A ball bearing at the rear of a servo motor must be fixed lengthwise, because an encoder sits right behind it. This part clamps the bearing's outer ring into its housing from the motor side.

- Bearing: 32 mm outside; the outer ring's face reaches inward to 25.9 mm diameter, and everything inside that turns or is a seal.
- The ring stands 0.2 mm proud of the housing.
- Three M3 screws come through the housing from the far side, 21 mm from the axis, at 90°, 210° and 330°. They end 3 mm beyond the ring's face, and no nut can be held there.
- At 90° cast resin begins 26.3 mm from the axis.
- Thrust 98 N either way; about 90 °C; vibration.
- 20,000 a year.

The screws arrive from the other side and nobody can hold a nut, so the part has to be its own nut. A 3 mm plate of S355 gives M3 six turns of thread and ends flush with the screws. It is pierced and blanked, then drilled, tapped and zinc-plated. The screws have no spring washers, so thread lock in the plate's threads holds them against vibration.

The 26 mm bore lets the plate press on the ring's face and touch neither seal nor inner ring. Because the ring stands 0.2 mm proud, the plate meets the bearing first and the screws' pull goes into it, not into the housing.

Three lobes carry the threads. They end 25.5 mm from the axis, which leaves 3 mm of steel beyond each thread and 0.8 mm to the resin. Between the lobes the edge draws in to about 20 mm radius.

The part in FreeCAD (millimetres):

```python
"""Bearing retainer."""

import math
import FreeCAD as App
import Part
from FreeCAD import Vector

M3 = 3
RETAINER_SCREW_R = 21
RETAINER_T, RETAINER_D, RETAINER_BORE, RETAINER_LOBE, RETAINER_TIP = 3, 38, 26, 11, 25.5


def polar(radius, degrees):
    return radius * math.cos(math.radians(degrees)), radius * math.sin(math.radians(degrees))


RETAINER_ANGLES = (90, 210, 330)
RETAINER_SCREWS = [polar(RETAINER_SCREW_R, a) for a in RETAINER_ANGLES]


def rounded(corners):
    """A face through corners (x, y, radius)."""
    points = [Vector(x, y, 0) for x, y, _ in corners]
    arcs = []
    for i, (x, y, radius) in enumerate(corners):
        corner = points[i]
        back = (points[i - 1] - corner).normalize()
        ahead = (points[(i + 1) % len(points)] - corner).normalize()
        half = back.getAngle(ahead) / 2
        setback = radius / math.tan(half)
        inward = (back + ahead).normalize()
        middle = corner + inward * (radius / math.sin(half) - radius)
        arcs.append((corner + back * setback, middle, corner + ahead * setback))

    edges = []
    for i, (start, middle, end) in enumerate(arcs):
        edges.append(Part.Arc(start, middle, end).toShape())
        edges.append(Part.LineSegment(end, arcs[(i + 1) % len(arcs)][0]).toShape())
    return Part.Face(Part.Wire(edges))


def retainer_outline():
    """Corners (x, y, radius) of the three-lobed plate."""
    corners = []
    for a in RETAINER_ANGLES:
        for along, across, radius in ((RETAINER_TIP, -RETAINER_LOBE / 2, 4), (RETAINER_TIP, RETAINER_LOBE / 2, 4)):
            x, y = polar(math.hypot(along, across), a + math.degrees(math.atan2(across, along)))
            corners.append((x, y, radius))
        corners.append((*polar(RETAINER_D / 2 + 1, a + 60), 20))
    return corners


retainer = rounded(retainer_outline()).extrude(Vector(0, 0, RETAINER_T))
retainer = retainer.cut(Part.makeCylinder(RETAINER_BORE / 2, RETAINER_T))
for x, y in RETAINER_SCREWS:
    retainer = retainer.cut(Part.makeCylinder(M3 / 2, RETAINER_T, Vector(x, y, 0)))

result = retainer
Part.show(result)
```
